We need the feet that hold a 6.6 kg control transformer on a vertical panel. Distances "out" are from the panel face.

The core is a 50 mm thick stack of steel sheet, standing edge-on to the panel from 6.5 to 117.5 mm out. Each flat side gets two feet, centred 111 mm apart. On each foot's centre line the stack has two 6.4 mm through holes, 17.6 and 106.4 mm out. The panel screws, M6 or 1/4 inch, sit on the same line, 19.5 mm from the core's side.

A coil cover begins 10 mm inboard of that line, and the core ends 11.1 mm outboard. Stay within 42 mm of the core's side.

The weight, 65 N, acts 65 mm out. Over the 89 mm screw pitch it pulls each of two feet with 65 x 65/89/2 = 24 N. The core is earthed through the feet, with toothed washers under the screws. Expect morning condensation. Quantity: 80,000 a year.

Each foot has to join two core holes to one panel screw, so it is an L stamped from 3 mm DC01 steel. The upright is 116 mm high, takes a rivet through each 6.4 mm hole and ends 1.5 mm short of the core's front. Slot and rivets share one centre line, so the screw does not twist the foot.

The slot is 8 x 17 mm, centred 19.5 mm from the core. An M6 screw can sit 5.5 mm either way along it, which takes up errors in the panel's holes. It starts 6 mm beyond the bend, so bending does not pull it out of shape.

The width is 19 mm. That leaves 0.5 mm to the coil cover and 5.5 mm of steel on each side of the slot. At the root, 24 N over 16.5 mm gives 24 x 16.5/(19 x 3²/6) = 14 MPa, which is low for this steel.

Black paint protects it from condensation, and the toothed washers cut through the paint under the screws. From foot to core the earth path relies on the rivets, as both are painted; it is to be tested.

The part in OpenSCAD (millimetres):

```openscad
// Bracket.

$fn = 96;

SIDES = [-1, 1];
LEG = 22.2;
CORE_LIFT = 6.5;
CORE_Z = CORE_LIFT + 2.5 * LEG;
BOLT_Z = 2 * LEG;
BOLT_HOLE = 6.4;
BRACKET_W = 19;
BRACKET_T = 3;
BRACKET_H = 116;
BRACKET_R = 2;  // inside of the bend
FOOT_L = 34;
SLOT_AT = 19.5;
SLOT_L = 17;
SLOT_W = 8;

eps = 0.01;

function arc(centre, radius, from, to, steps = $fn / 4) =
    [for (i = [0 : steps])
        let (a = from + (to - from) * i / steps)
        centre + radius * [cos(a), sin(a)]];

// A strip with a foot along y and a leg up z, joined by a bend.
module bent(foot, height, thickness, width, radius) {
    centre = [-thickness - radius, thickness + radius];
    rotate([90, 0, 90])
        linear_extrude(width, center = true)
            polygon(concat(
                [[-foot, thickness], [-foot, 0]],
                arc(centre, radius + thickness, -90, 0),
                [[0, height], [-thickness, height]],
                arc(centre, radius, 0, -90)
            ));
}

module slot(length, width, height) {
    linear_extrude(height)
        hull()
            for (s = SIDES)
                translate([0, s * (length - width) / 2])
                    circle(d = width);
}

difference() {
    bent(FOOT_L, BRACKET_H, BRACKET_T, BRACKET_W, BRACKET_R);

    translate([0, -SLOT_AT, -eps])
        slot(SLOT_L, SLOT_W, BRACKET_T + 2 * eps);

    for (s = SIDES)
        translate([0, eps, CORE_Z + s * BOLT_Z])
            rotate([90, 0, 0])
                cylinder(h = BRACKET_T + 2 * eps, d = BOLT_HOLE);
}
```
